Moving block of a torch lifter: a lead screw drives it up and down 200 mm, and it pushes a ram that carries the torch. Datum: the screw's axis; sizes are sideways and forward.

- Two ball bushes, 26 mm outside and 68 long, at ±42, 0. Retaining rings hold them, with 47.2 mm between the grooves.
- Bronze nut on the screw: 24 mm body, 30 long, flange on top, four M4 screws on a 33 mm circle.
- Ram: 28 mm bar at 0, 42 forward, hanging below. Its 20 mm spigot is 16 long, with an M8 thread.
- Switches and stop screws meet the block's top and bottom at ±44, 44 forward.
- Free room: 66 to each side, 24 behind, 74 in front.
- Load: 10 kg, 192 forward; up to 860 N from the screw.
- 120 a year.

Ten kilograms held 192 mm ahead of the screw put 19 N m on the two guides, so both ball bushes must sit parallel in one stiff block. It is milled from 6061 aluminium, which keeps the lifted mass low, and its seats are bored.

The thickness is 47.2 mm, exactly the distance between the bushes' ring grooves, so the rings hold the bushes without further parts. In plan it is 124 by 82 mm. That leaves 7 mm of wall beside and behind each bush and stays 4 mm off the limits to the sides and rear.

The front reaches 62 mm forward, which gives the switches and stop screws solid metal to meet.

The ram's seat is 17 mm deep for a spigot 16 mm long. The ram therefore pulls up on its broad shoulder and stands square. An M8 screw through a 9 mm hole draws it in from above.

CAD program (CadQuery, mm):

```python
"""Slider. The screw's axis stands at x = 0, y = -42; forward is -y, and z counts up from the underside."""

import math
import cadquery as cq

SIDES = (-1, 1)
CLEAR = {3: 3.4, 4: 4.5, 5: 5.5, 6: 6.6, 8: 9, 10: 11, 12: 13.5}  # ISO 273 clearance holes
LEAD_IN = 0.5
SCREW_Y = -42
SHAFT_X = 42
NUT_D = 24
NUT_CIRCLE = 33
RAM_Y = -84
RAM_SPIGOT = (20, 16)
LINEAR_BALL_BUSH_D = 26  # outer diameter
LINEAR_BALL_BUSH_SPAN = 49.8  # over the retaining ring grooves
LINEAR_BALL_BUSH_RING = 1.3  # groove width
SLIDER_T = LINEAR_BALL_BUSH_SPAN - 2 * LINEAR_BALL_BUSH_RING  # between the bushes' circlips

SHAFTS = [(a * SHAFT_X, 0) for a in SIDES]  # from the screw's axis
NUT_PITCH = NUT_CIRCLE / math.sqrt(2)

slider = (
    cq.Workplane("XY", origin=(0, RAM_Y - 20, 0))
    .box(124, SCREW_Y - RAM_Y + 40, SLIDER_T, centered=(True, False, False))
    .edges("|Z and >Y")
    .fillet(8)
    .edges("|Z and <Y")
    .fillet(12)
)

# Bores from the top face, each with its lead-in
slider = (
    slider.faces(">Z")
    .workplane(origin=(0, SCREW_Y, SLIDER_T))
    .pushPoints(SHAFTS)
    .cskHole(LINEAR_BALL_BUSH_D, LINEAR_BALL_BUSH_D + 2 * LEAD_IN, 90)
    .pushPoints([(0, 0)])
    .cskHole(NUT_D, NUT_D + 2 * LEAD_IN, 90)
    .rarray(NUT_PITCH, NUT_PITCH, 2, 2)
    .hole(4, 12)
    .pushPoints([(0, RAM_Y - SCREW_Y)])
    .hole(CLEAR[8])
)

# The ram's spigot enters from the underside
spigot = cq.Workplane("XY", origin=(0, RAM_Y, 0)).circle(RAM_SPIGOT[0] / 2).extrude(RAM_SPIGOT[1] + 1)

result = slider.cut(spigot)
```
